- Carries a 12 V starter battery, 172 × 305 × 208 mm and 22 kg, beside the frame and above a moving rubber track.
- Datum: the midpoint of the lower row of frame screws, on the frame's outer face.
- Frame screws: M6, two rows 168 mm apart in height, two columns 340 mm apart.
- Battery centre: 106 mm out from the face, midway between the columns.
- Two M8 hold-down rods, 330 mm apart along the battery's centreline, pass through the floor.
- The track's lugs run up to 93 mm below the datum.
- Nothing may stand out more than 217 mm.
- End gussets, four stops round the battery's foot and a cover's straps will be welded on.
- Load: 3 g shocks. Mud, some acid.
- 300 a year.

One sheet with two bends gives back, floor and lip. S235 3 mm thick is laser-cut with all its holes, then bent on the brake, so nothing is drilled later.

The floor's underside lies 67 mm below the lower screws, leaving 26 mm to the track's lugs and room for the nuts of the hold-down rods. It is 205 mm wide, inside the 217 mm limit with space for straps and cover, and 388 mm long so that the rods stand clear of the ends. A 30 mm lip stiffens the outer edge and takes the straps.

The back is 249 mm high and reaches both screw rows. At 3 g the battery bends the sheet with 650 N × 0.106 m = 69 N m, about 118 MPa along the whole bend. That is safe once but poor under endless shaking, so the ends are left open and square for the gussets.

The model, in OpenSCAD:

```openscad
// Battery tray.
//
// x runs outward from the frame, y along it and z up from the floor's underside; the brief's datum is at (253, 56, 67).

$fn = 96;

SIDE_RAIL_ZS = [425, 593];
TRAY_X = [253, 458];
TRAY_Y = [-138, 250];
TRAY_Z = 358;
TRAY_T = 3;
TRAY_BOLT_YS = [-114, 226];
BATTERY_X = 359;
BATTERY_Y = 56;
CLAMP_SPAN = 330;
CLAMP_CLEAR = 9;     // M8 clearance
TRAY_BOLT_D = 7;
LIP = 30;
BEND = 4;            // inside bend radius
eps = 0.1;

CLAMP_BOLTS = [for (side = [-1, 1]) [BATTERY_X, BATTERY_Y + side * CLAMP_SPAN / 2]];

back = SIDE_RAIL_ZS[1] + 14 - TRAY_Z;

function arc(centre, r, from, to, steps = 24) =
    [for (i = [0 : steps])
        let (a = from + (to - from) * i / steps)
        centre + r * [cos(a), sin(a)]];

// The section of the bent sheet: back, floor and outer lip.
module section() {
    outer = BEND + TRAY_T;
    left = [TRAY_X[0] + outer, outer];
    right = [TRAY_X[1] - outer, outer];
    polygon(concat(
        [[TRAY_X[0], back]],
        arc(left, outer, 180, 270),
        arc(right, outer, 270, 360),
        [[TRAY_X[1], LIP], [TRAY_X[1] - TRAY_T, LIP]],
        arc(right, BEND, 360, 270),
        arc(left, BEND, 270, 180),
        [[TRAY_X[0] + TRAY_T, back]]
    ));
}

// Holes right through the floor, along z.
module drill(points, d) {
    for (p = points)
        translate([p[0], p[1], -eps])
            cylinder(d = d, h = TRAY_T + 2 * eps);
}

difference() {
    translate([0, TRAY_Y[1], 0])
        rotate([90, 0, 0])
            linear_extrude(height = TRAY_Y[1] - TRAY_Y[0])
                section();

    drill(CLAMP_BOLTS, CLAMP_CLEAR);

    for (y = TRAY_BOLT_YS, z = SIDE_RAIL_ZS)
        translate([TRAY_X[0] - eps, y, z - TRAY_Z])
            rotate([0, 90, 0])
                cylinder(d = TRAY_BOLT_D, h = TRAY_T + 2 * eps);
}
```
